We need a cover for the front of a greased roller clutch, 50,000 a year. It keeps rollers and inner race from sliding out, and carries no torque.

It lies on a race 70 mm across, whose rim has a 0.4 mm chamfer. Inside that, the inner race has a 37.94 mm track and a recess whose mouth is 28.7 mm wide; the recess must stay open.

Through the cover pass, measured from the axis:
- three pins at radius 28.5 mm, at 90, 210 and 330°. Their shanks are 6.51 mm, with a 0.5 mm root radius under an 11 mm collar that clamps the cover;
- three 3 mm rivets at radius 23 mm, at 36.5, 156.5 and 276.5°, with 4.8 mm heads.

Gears turn 3.1 mm above the race's face.

With no torque to carry, a flat disc of DC01 strip does the job, pierced and blanked in one simple die and then tumbled. At 1.5 mm thick it leaves 1.6 mm below the gears.

It is 69 mm across, so it stays on the race's flat face, inside the chamfer. The 30 mm opening clears the recess and still covers the track by nearly 4 mm all round.

The pin holes are 7.5 mm: the shank plus its root radius on both sides, so the collar sits flat. They leave a web of 2.25 mm to the rim, one and a half thicknesses, which is enough for piercing and for holes that take no pin load. Rivet holes are 3.2 mm.

One trap remains. Turned over, the plate still fits the pins, but its rivet holes are 13° out. The assembler must check them before pressing the pins.

The part in CadQuery (millimetres):

```python
"""Front plate."""

import cadquery as cq

PLANETS = 3
MODULE = 1
TEETH = 36
SUN_TEETH = 21  # the motor's sun; with its ring of 93 teeth it gives 4.43 : 1
PIN_R = MODULE * (SUN_TEETH + TEETH) / 2
PIN_ANGLE = 90
ROOT_FILLET = 0.5  # inside corners of the inner race and of the pins' shanks and tails
FRONT_D = 69
PLATE_T = 1.5
PLATE_OPENING = 30
RIVET_R, RIVET_ANGLE = 23, 36.5
RIVET_HOLE = 3.2
PIN_HOLE = 6.5
d = FRONT_D
pin_hole = PIN_HOLE + 2 * ROOT_FILLET

result = (
    cq.Workplane("XY")
    .circle(d / 2)
    .circle(PLATE_OPENING / 2)
    .polarArray(PIN_R, PIN_ANGLE, 360, PLANETS)
    .circle(pin_hole / 2)
    .polarArray(RIVET_R, RIVET_ANGLE, 360, PLANETS)
    .circle(RIVET_HOLE / 2)
    .extrude(PLATE_T)
)
```
